- This part forms the roof and both sides of a benchtop oven's cabinet: 680 mm wide, 470 mm deep, top at 645 mm. Measure x right, y back and z up from the bench under the front left corner.
- Below, it meets a base whose sides end at z = 70.
- Rear cover, 22 mm corner radii: ST3.5 screws at x = 8 and 672, z = 105, 345 and 585, and at x = 230 and 550, z = 637.
- A partition and an insulation slab, left of x = 115, slide in from behind, close under the roof.
- Electrical parts in the left side need access through an opening about 390 × 480 mm, centred at y = 235, z = 340. Its cover has six ST3.5 screws at y = 31 and 439, z = 120, 340 and 560.
- A 38 mm exhaust tube in a grommet for a 44 mm hole leaves at x = 239, y = 215. Three ST2.9 screws hold its flange, 35 mm from the tube's axis, at 80°, 200° and 320° from x.
- Two hinges on the right: M4 screws into tapped plates behind, at y = 14.5, z = 117, 147, 567 and 597. Allow a 12 kg door, about 75 N sideways at the upper hinge.
- 1,000 a year.

One sheet wrapped over the top leaves no seam on the roof or its corners. I use 1 mm DC01, laser-cut with every hole in the flat, then folded, with the two top corners rolled to 22 mm outside. Powder coat follows welding.

The rear edges carry 15 mm lips for the cover's screws, and these also stiffen the open end. They stop short of the rolled corners. The roof lip begins only at x = 120, because a full-width lip would block the parts that slide in on the left.

The side opening has 10 mm corner radii, which leave no sharp notch in the sheet. The cover's screws cut their threads in 2.7 mm pilots around it.

The hinge holes are 4.5 mm clearance. One millimetre of steel holds barely more than one M4 thread, so the door hangs from the tapped plates behind.

CAD program (CadQuery, mm):

```python
"""Shell."""

import cadquery as cq

T, STRAP = 1, 1.5  # painted sheet; how far a relief runs past each end of its lip
PILOT = 2.7
SMALL_PILOT = 2.3
M4_CLEAR = 4.5
WIDTH, DEPTH, TOP, CORNER = 680, 470, 645, 22
SEAM_LOW = 70
LIP = 15
LIP_END, ROOF_LIP_X = CORNER + 10, 120  # the partition passes to the left of the roof's lip
HATCH_Y, HATCH_Z, HATCH_W, HATCH_H, HATCH_LAP = 235, 340, 390, 480, 18
VENT_X, VENT_Y = 239, 215
FLANGE_D = 80
ROOF_HOLE = 44
HINGE_Y = -4.5
HINGE_Z = (132, 582)
LEAF_HOLE = 19
PLATE_PITCH = 30
DRILL = 8


def about(middle, pitch, count=2):
    return [middle + pitch * (k - (count - 1) / 2) for k in range(count)]


SHELL_SCREWS = [(x, z) for x in (8, WIDTH - 8) for z in about(345, 240, 3)] + [(x, TOP - 8) for x in about(390, 320)]
HATCH_SCREWS = [(y, z) for y in about(HATCH_Y, HATCH_W + HATCH_LAP) for z in about(HATCH_Z, 220, 3)]
POST_SCREWS = [(HINGE_Y + LEAF_HOLE, z) for middle in HINGE_Z for z in about(middle, PLATE_PITCH)]


def rear_lip(body, plane, length):
    """A lip for the rear cover, with reliefs; the plane's x runs rearward along the skin, its y inward."""
    relief = (
        cq.Workplane(plane)
        .workplane(offset=-STRAP)
        .center(-1.5 * T, T / 2)
        .rect(3 * T, T)
        .extrude(length + 2 * STRAP)
    )
    lip = (
        cq.Workplane(plane)
        .moveTo(-4 * T, 0)
        .lineTo(-2 * T, 0)
        .tangentArcPoint((0, 2 * T), relative=False)
        .lineTo(0, LIP)
        .lineTo(-T, LIP)
        .lineTo(-T, 2 * T)
        .tangentArcPoint((-2 * T, T), relative=False)
        .lineTo(-4 * T, T)
        .close()
        .extrude(length)
    )
    return body.cut(relief).union(lip)


inside = (
    cq.Workplane("XY", origin=(T, 0, SEAM_LOW))
    .box(WIDTH - 2 * T, DEPTH, TOP - T - SEAM_LOW, centered=False)
    .edges("|Y and >Z")
    .fillet(CORNER - T)
)
shell = (
    cq.Workplane("XY", origin=(0, 0, SEAM_LOW))
    .box(WIDTH, DEPTH, TOP - SEAM_LOW, centered=False)
    .edges("|Y and >Z")
    .fillet(CORNER)
    .cut(inside)
)

low, high, end = SEAM_LOW + 10, TOP - LIP_END, WIDTH - LIP_END
shell = rear_lip(shell, cq.Plane((WIDTH, DEPTH, low), (0, 1, 0), (0, 0, 1)), high - low)
shell = rear_lip(shell, cq.Plane((0, DEPTH, high), (0, 1, 0), (0, 0, -1)), high - low)
shell = rear_lip(shell, cq.Plane((end, DEPTH, TOP), (0, 1, 0), (-1, 0, 0)), end - ROOF_LIP_X)

hatch = (
    cq.Workplane("YZ")
    .center(HATCH_Y, HATCH_Z)
    .rect(HATCH_W, HATCH_H)
    .extrude(T)
    .edges("|X")
    .fillet(10)
)
roof = cq.Workplane("XY", origin=(VENT_X, VENT_Y, TOP))
shell = (
    shell.cut(hatch)
    .cut(roof.circle(ROOF_HOLE / 2).extrude(-DRILL))
    .cut(cq.Workplane("XZ", origin=(0, DEPTH, 0)).pushPoints(SHELL_SCREWS).circle(PILOT / 2).extrude(DRILL))
    .cut(cq.Workplane("YZ").pushPoints(HATCH_SCREWS).circle(PILOT / 2).extrude(DRILL))
    .cut(
        cq.Workplane("XY", origin=(VENT_X, VENT_Y, TOP))
        .polarArray(FLANGE_D / 2 - 5, 80, 360, 3)
        .circle(SMALL_PILOT / 2)
        .extrude(-DRILL)
    )
    .cut(cq.Workplane("YZ", origin=(WIDTH, 0, 0)).pushPoints(POST_SCREWS).circle(M4_CLEAR / 2).extrude(-DRILL))
)

result = shell
```
